Jaw 1 of four in a self-centring lathe chuck; 3,000 a year. Radii (mm) from the chuck's axis in mid position, nose at 11; heights from the front face. It slides 10 in and 22 out.

Slot, from radius 22.5 to 80: 18 wide to depth 4, 11 between ribs to depth 14, 20 to depth 22.5. Play 0.04.

Drive: a spiral rib 4 wide, 8 pitch, coils between radii 36 and 62.5, from depth 18.2 to 22.2. Its grooves are centred at 16 plus multiples of 8; for jaws 2, 3 and 4 they lie 2, 4 and 6 further out. Two teeth must always bear, both ways.

Work: bar of 4 to 50, round or square, and bores of 55 to 140 from inside. A second set, steps reversed, takes discs of 60 to 130. Stay within 45 in front of the face and radius 93.

Normally 6 kN at the nose, 20 kN at worst. Chips and coolant. Sets must not get mixed up.

The jaw slides, drives and grips on hard surfaces over a tough core: 16MnCr5, milled from flat bar, case-hardened and ground.

It is 17.96 mm wide. Grooves 10.04 mm high leave a 10 mm neck between the slot's ribs, which stop it from tipping.

Seven crescent teeth, 3.88 mm thick, keep two or more on the spiral. The outer flank bulges at 35 mm radius, tighter than any coil; the inner is hollow at 63 mm, flatter than any. They pass every coil and bear near the middle.

The nose is bevelled at 45° to a land 2 mm wide, so four noses close to 2 mm across. Grooves across it bite on bar.

Risers at 33 and 58 mm reach bores of 46 to 110 and 96 to 160 mm. They are curved for the closed position, so they bear at their middle on larger bores. Raised pads seat the ring clear of the corner. The top stands 32.5 mm out. One to four dots underneath number the jaw.

The jaw is 67 mm long, with its heel at 78 mm, which comes to 92 mm on 50 mm bar. A jaw of 69 mm would come to 94 mm, 1 mm past the limit. Fully out, the heel still comes to 100 mm, 7 mm past the limit, and nothing stops it before that. So the chuck must not be run with the jaw more than 15 mm out, where its heel stands 13 mm past the body's rim; the chuck's instructions must say so. The designers of the other three inside jaws are asked for the same length: a jaw of 69 mm would stand at 95 mm there, 2 mm past the limit, and unequal jaws would put the chuck out of balance. In use the risers then reach bores of 46 to 96 and 96 to 146 mm, which still covers 55 to 140.

The dots are alike on every set, so they don't keep the sets of two chucks apart. The heel therefore also bears a set number, 3 mm high, laser-marked after grinding. The designers of the other jaws, in both sets, and of the body are asked for the same number at the same height: on each jaw's heel, and on the body's rim beside slot 1.

The part in build123d (millimetres):

```python
"""Inside jaw 1."""

from math import pi
from build123d import *

BODY_D = 160
EDGE = 0.5
HUB_D = 70
SLOT_W = 18
RIB_FRONT = 4
RIB_BACK = 14
DOT_D = 2
DOT_PITCH = 3
JAW_DOTS = 75  # midway between the last tooth of jaw 4 and the heel
PLAY = 0.04  # of the running fits
SCROLL_D = 126
PITCH = 8
NOSE, JAW_L, JAW_TOP, JAW_FOOT, JAW_NECK, NOSE_LAND, JAW_CHAMFER = 11, 67, 32.5, 18, 10, 2, 1  # the heel keeps within radius 93 up to 15 out
JAW_W, JAW_END = SLOT_W - PLAY, NOSE + JAW_L  # the heel bears the set number, laser-marked after grinding
RISERS, TREADS, STEP_L = (33, 58), (6, 18.5), 25
PAD_H, PAD_START, PAD_END = 1.5, 3, 14  # from the riser
RISER_GROOVES, SERRATIONS, VEE = (5, 9), range(28, -3, -5), 1.2  # heights over the tread and over the face
CORNER_RELIEF = 0.4  # clears the corner that the wheel leaves in the slot
FIRST_TOOTH, JAW_TEETH, TOOTH_W, TOOTH_H = 16, 7, 3.88, 3.5  # from the nose on, so that two or more bear over the whole travel
CONTACT = PITCH / (2 * pi)  # the spiral's centre of curvature lies so far beside a jaw's middle
CLOSE, OPEN = NOSE_LAND / 2 - NOSE, BODY_D / 2 - RISERS[1]  # jaw travel: noses meet; the step fills a bore of 160
DOWN = (Align.CENTER, Align.CENTER, Align.MAX)


def dots(number):
    """Where the dots of a number lie, from the middle of their row."""
    return [DOT_PITCH * (k - (number - 1) / 2) for k in range(number)]


def jaw_steps(outside):
    """Riser radius and tread height of both steps, the upper one first; the way in which the treads run from the risers; their centre.
    Hollow risers are ground wide open and bulging ones closed, so that each bears at its middle on any work."""
    travel, way = (OPEN, -1) if outside else (CLOSE, 1)
    return [(riser + travel, tread) for riser, tread in zip(RISERS[::way], TREADS[::-1])], way, -travel


def tooth_radii(number):
    """Each jaw's teeth stand a quarter pitch further out than those of the one before."""
    return [FIRST_TOOTH + PITCH * (k + (number - 1) / 4) for k in range(JAW_TEETH)]


def tooth_flanks(radius):
    """Centre and radius of a crescent tooth's flanks: one bulges as the innermost coil, one is hollow as the outermost."""
    return ((radius + (TOOTH_W - HUB_D) / 2, CONTACT), HUB_D / 2), ((radius - (TOOTH_W + SCROLL_D) / 2, CONTACT), SCROLL_D / 2)


number = 1
outside = False

steps, way, centre = jaw_steps(outside)
with BuildPart() as jaw:
    with BuildSketch(Plane.XY.offset(-JAW_FOOT - TOOTH_H)):
        shoulder = NOSE + (JAW_W - NOSE_LAND) / 2
        Polygon((NOSE, -NOSE_LAND / 2), (shoulder, -JAW_W / 2), (BODY_D, -JAW_W / 2),
                (BODY_D, JAW_W / 2), (shoulder, JAW_W / 2), (NOSE, NOSE_LAND / 2), align=None)
        Circle(JAW_END, mode=Mode.INTERSECT)
    extrude(amount=TOOTH_H + JAW_FOOT + JAW_TOP)
    with BuildSketch(Plane.XY.offset(-JAW_FOOT)):  # the foot, cut away round its teeth
        Rectangle(2 * BODY_D, SLOT_W + 2)
        for radius in tooth_radii(number):
            bulge, hollow = (Pos(*at) * Circle(r, mode=Mode.PRIVATE) for at, r in tooth_flanks(radius))
            add(bulge - hollow, mode=Mode.SUBTRACT)
    extrude(amount=-TOOTH_H, mode=Mode.SUBTRACT)
    with Locations([Pos(JAW_DOTS, dot, -JAW_FOOT) * Rot(X=180) for dot in dots(number)]):
        Cone(0, DOT_D / 2, DOT_D / 2, align=DOWN, mode=Mode.SUBTRACT)
    with BuildSketch(Plane.YZ):  # guide grooves
        with Locations([(side * (JAW_NECK + JAW_W) / 2, -(RIB_FRONT + RIB_BACK) / 2) for side in (1, -1)]):
            Rectangle(JAW_W, RIB_BACK - RIB_FRONT + PLAY)
        with Locations([(side * JAW_W / 2, -RIB_FRONT) for side in (1, -1)]):
            Rectangle(2 * CORNER_RELIEF, 2 * CORNER_RELIEF)
    extrude(amount=BODY_D, mode=Mode.SUBTRACT)
    for riser, tread in steps:  # a step with its raised pad and its two grooves
        with BuildSketch(Plane.XZ):
            with Locations((centre + riser, tread)):
                corners = [(0, 0), (PAD_START, 0), (PAD_START, PAD_H), (PAD_END, PAD_H), (PAD_END, 0), (STEP_L + 1, 0), (STEP_L + 1, JAW_TOP), (0, JAW_TOP)]
                Polygon([(way * r, z) for r, z in corners][::way], align=None)
                with Locations([(0, height) for height in RISER_GROOVES]):
                    RegularPolygon(VEE, 4)
        revolve(axis=Axis((centre, 0, 0), (0, 0, 1)), mode=Mode.SUBTRACT)
    if not outside:
        with BuildSketch(Plane.XZ):
            with Locations([(NOSE, height) for height in SERRATIONS]):
                RegularPolygon(VEE, 4)
        extrude(amount=JAW_W, both=True, mode=Mode.SUBTRACT)
    pad_sides = [e for e in jaw.edges().filter_by(Axis.X) if round(e.center().Z - PAD_H, 3) in TREADS]
    chamfer([*jaw.edges().group_by(Axis.Z)[-1], *pad_sides], JAW_CHAMFER)
    lips = ((steps[1][0], TREADS[1]), (JAW_END, TREADS[0]))  # where the middle step and the heel fall away
    chamfer([e for e in jaw.edges().filter_by(GeomType.CIRCLE) if (round(e.radius, 3), round(e.center().Z, 3)) in lips], EDGE)

result = jaw.part
```
